- Track belt for a small trailer mover on concrete, gravel and wet grass.
- Two toothed wheels, 254 mm between centres: 26 grooves at 12.7 mm pitch, 103 mm outside, grooves 2.7 deep, 5.2 wide at the mouth and 3.4 at the floor.
- Each wheel has a 7.5 mm gap all round, centred 5.25 mm inward of the belt's mid-width, free for sideways guidance.
- Fixed guides stand 137 mm apart at the belt's edges.
- Midway between the wheels a fixed plastic shoe, 147 mm long, backs the lower run on soft ground. Its underside is 2.75 mm above the belt's inner face, with a groove in line with the wheels' gap, 8.5 mm wide at the mouth and 1.9 deep.
- The pull is taken by a bought endless cord sleeve, 132 mm wide and 1.75 thick, bonded in. Its inner face lies on the wheels' outside diameter and one edge is flush with the belt's inner edge.
- Pull 915 N, ground load 1.6 kN, frequent turning on the spot, up to 9 m/min.
- 3,000 a year.

Wheels and centres give 66 teeth: 26 for the two half wraps and 40 for the straights. Natural rubber, cured round the cord sleeve, resists tearing on gravel. The teeth are 2.3 mm high, so they stay 0.4 mm off the groove floors and the belt rests on the wheel's rim.

Turning on the spot pushes the belt sideways. A rib 4 mm high and 6.5 wide at its root runs in the wheels' gap with about 0.5 mm each side.

The belt is 135 mm wide, 1 mm clear of each guide. Over 254 mm of soft ground that spreads 1.6 kN to 47 kPa. The band is 6.5 mm thick and the lugs stand 11 mm out of it, one row to every second tooth. Each row is four blocks, and alternate rows are turned end for end so the gaps don't line up, except at one pair, since 33 rows are an odd number. The gaps widen from 5.6 to 10 mm outward to let mud and mould go, and the rows are ramped at both edges.

The part in CadQuery (millimetres):

```python
"""Belt."""

from math import degrees, pi
import cadquery as cq

TOOTH_PITCH, WHEEL_TEETH, BELT_TEETH = 12.7, 26, 66
PITCH_R = WHEEL_TEETH * TOOTH_PITCH / (2 * pi)
WHEELBASE = (BELT_TEETH - WHEEL_TEETH) / 2 * TOOTH_PITCH
AXLE_X, AXLE_Z = WHEELBASE / 2, 69
WHEEL_R, BELT_R, LUG_R = 51.5, 58, AXLE_Z
BELT_Y, BELT_W = 68, 135
CORD_T, CORD_W = 1.4, 132
HORN_H, HORN_ROOT, HORN_TIP = 4, 6.5, 4.5  # the guide rib inside the belt
TOOTH_H, TOOTH_ROOT, TOOTH_TIP, TOOTH_FOOT = 2.3, 4.4, 2.8, 0.4
LUG_ROOT, LUG_TIP, LUG_RAMP, LUG_START = 16, 9, 5, TOOTH_PITCH
LUG_GAPS, GAP_ROOT, GAP_TIP = (-35, -5, 25), 5, 10
SEGMENT_W = 26
SEGMENT_GAP = 7.5
WHEEL_Y, SEGMENT_PITCH = 67, SEGMENT_W + SEGMENT_GAP
HORN_Y = WHEEL_Y + 2 * SEGMENT_PITCH - SEGMENT_GAP / 2
HORN_AT = HORN_Y - BELT_Y - BELT_W / 2


def belt_station(run):
    """The place at run along the belt's pitch line, on the line between the axles, with y pointing outward."""
    half = WHEELBASE + pi * PITCH_R
    lap, run = divmod(run % (2 * half), half)
    x, turn = min(run, WHEELBASE) - AXLE_X, degrees(max(run - WHEELBASE, 0) / PITCH_R)
    return cq.Location((0, 0, 0), (0, 0, 1), 180 * lap) * cq.Location((x, 0, 0), (0, 0, 1), 180 + turn)


def slot_block(radius, width):
    """A block with the belt's slot outline, standing on the belt's lower edge."""
    return (
        cq.Workplane("XY", origin=(0, 0, -BELT_W / 2))
        .slot2D(WHEELBASE + 2 * radius, 2 * radius)
        .extrude(width)
    )


def tread_row(hand):
    """One row of four blocks; every other row is the same, turned end for end."""
    sink = 1.5
    flank = (LUG_ROOT - LUG_TIP) / 2 / (LUG_R - BELT_R)
    base = BELT_R - sink
    row = (
        cq.Workplane("XY", origin=(0, 0, -BELT_W / 2))
        .polyline([(-LUG_ROOT / 2 - sink * flank, base), (LUG_ROOT / 2 + sink * flank, base),
                   (LUG_TIP / 2, LUG_R), (-LUG_TIP / 2, LUG_R)])
        .close()
        .extrude(BELT_W)
    )
    side = cq.Workplane("ZY", origin=(LUG_ROOT, 0, 0))
    ramps = (
        side.polyline([(-BELT_W / 2, base), (BELT_W / 2, base),
                       (BELT_W / 2 - LUG_RAMP, LUG_R), (-BELT_W / 2 + LUG_RAMP, LUG_R)])
        .close()
        .extrude(2 * LUG_ROOT)
    )
    row = row.intersect(ramps)
    for gap in LUG_GAPS:
        z = hand * gap
        row = row.cut(
            cq.Workplane("ZY", origin=(LUG_ROOT, 0, 0))
            .polyline([(z - GAP_ROOT / 2, base), (z + GAP_ROOT / 2, base),
                       (z + GAP_TIP / 2, LUG_R), (z - GAP_TIP / 2, LUG_R)])
            .close()
            .extrude(2 * LUG_ROOT)
        )
    return row.val()


def make_belt_cord():
    """The sleeve that carries the pull. Its facing lies on the mould's core and holds the cords on the pitch line; it stands on the mould's floor."""
    return slot_block(PITCH_R + CORD_T / 2, CORD_W).cut(slot_block(WHEEL_R, CORD_W))


def inner_tooth(height, root, tip):
    """The section of a tooth or rib on the belt's inside, with y pointing outward."""
    half = [(tip / 2, WHEEL_R - height), (root / 2, WHEEL_R - TOOTH_FOOT), (root / 2, PITCH_R)]
    return half + [(-x, y) for x, y in reversed(half)]


def guide_horn():
    """A rib all round the belt's inside, which runs in the gap between two wheel segments."""
    section = inner_tooth(HORN_H, HORN_ROOT, HORN_TIP)
    straight = cq.Workplane("ZY", origin=(AXLE_X, 0, 0)).polyline(section).close().extrude(WHEELBASE)
    bend = (
        cq.Workplane("ZY", origin=(AXLE_X, 0, 0))
        .polyline(section)
        .close()
        .revolve(180, (0, 0, 0), (-1, 0, 0))
    )
    horn = straight.union(bend)
    return horn.union(horn.rotate((0, 0, 0), (0, 0, 1), 180))


def make_belt():
    rows = tread_row(1), tread_row(-1)
    tooth = (
        cq.Workplane("XY", origin=(0, 0, -BELT_W / 2))
        .polyline(inner_tooth(TOOTH_H, TOOTH_ROOT, TOOTH_TIP))
        .close()
        .extrude(BELT_W)
        .val()
    )
    teeth = [tooth.moved(belt_station(LUG_START + k * TOOTH_PITCH)) for k in range(BELT_TEETH)]
    lugs = [rows[k % 2].moved(belt_station(LUG_START + 2 * k * TOOTH_PITCH)) for k in range(BELT_TEETH // 2)]
    return (
        slot_block(BELT_R, BELT_W)
        .cut(slot_block(WHEEL_R, BELT_W))
        .union(cq.Workplane(obj=cq.Compound.makeCompound(teeth)))
        .union(cq.Workplane(obj=cq.Compound.makeCompound(lugs)))
        .union(guide_horn().translate((0, 0, HORN_AT)))
        .cut(make_belt_cord())
    )


result = make_belt()
```
